We release a motor's spring brake with a ring-shaped coil, and the wire needs a former. It must insulate the coil from the iron and fit in the magnet's pocket.

The pocket is a ring groove, 26 mm inside, 40 mm outside and 19.5 deep, open at the pole face. The coil's two wire ends leave through a notch in its outer wall, 4.8 mm wide and 3.75 deep from the pole face. A steel plate is drawn flat against that face, so nothing may stand out of the pocket. The former is bonded in.

The coil has 1650 turns of 0.22 mm copper wire for 24 V, wound on a machine before fitting. It may fill the space out to 39.6 mm. The brake runs at about 100 °C. There is no outside load beyond winding tension.

Quantity is 20,000 a year, one for each brake.

The wire decides the walls. 1650 turns of 0.22 mm hold 63 mm² of copper, and the pocket has little to spare, so core and flanges are only 1 mm thick. That leaves a winding room 17.1 mm long and 5.7 mm deep, or 97 mm². The copper fills 64 % of it, so the turns must be laid in neat layers.

Glass-filled PBT keeps such thin walls stiff under winding tension and stands 100 °C. The winding room is an undercut, so the mould needs two slides.

The outside is 39.8 mm and the bore 26.2 mm at its middle, 0.1 mm clear of the pocket on each side. The bore opens by 0.2 mm toward both ends, for the two core pins. At 19.1 mm long, the bobbin stays 0.4 mm below the pole face.

The gate lies in a notch of one flange, 3 mm wide and 0.8 mm deep, so its stub cannot touch the pocket's wall.

The model, in CadQuery:

```python
"""Brake bobbin: z = 0 is its front end, 0.4 below the pole face, and Z points into the pocket."""

import cadquery as cq

POCKET_IN = 26
POCKET_OUT = 40
BOBBIN_WALL = 1
BOBBIN_L = 19.1
BOBBIN_R = 0.4
BOBBIN_PLAY = 0.1
GATE_NOTCH_W, GATE_NOTCH_DEPTH = 3, 0.8     # in the bobbin's front flange: it keeps the stub of the gate off the pocket's wall


def half_section(corners):
    """Section through (diameter, z) corners, to revolve about Z."""
    return cq.Workplane("XZ").polyline([(d / 2, z) for d, z in corners]).close()


BOBBIN_BORE, BOBBIN_D = POCKET_IN + 2 * BOBBIN_PLAY, POCKET_OUT - 2 * BOBBIN_PLAY
BOBBIN_CORE = BOBBIN_BORE + 2 * BOBBIN_WALL

rim = BOBBIN_WALL - 0.1
bobbin = (
    half_section([(BOBBIN_BORE + 0.2, 0), (BOBBIN_D, 0), (BOBBIN_D, rim), (BOBBIN_CORE, BOBBIN_WALL), (BOBBIN_CORE, BOBBIN_L - BOBBIN_WALL),
                  (BOBBIN_D, BOBBIN_L - rim), (BOBBIN_D, BOBBIN_L), (BOBBIN_BORE + 0.2, BOBBIN_L), (BOBBIN_BORE, BOBBIN_L / 2)])
    .revolve(360, (0, 0), (0, 1))
    .edges("%CIRCLE")
    .edges(cq.selectors.RadiusNthSelector(2))   # the core's two ends
    .fillet(BOBBIN_R)
)
notch = (
    cq.Workplane("XY")
    .center(BOBBIN_D / 2, 0)
    .rect(2 * GATE_NOTCH_DEPTH, GATE_NOTCH_W)
    .extrude(BOBBIN_WALL)
    .edges("|Z")
    .fillet(BOBBIN_R)
)

result = bobbin.cut(notch)
```
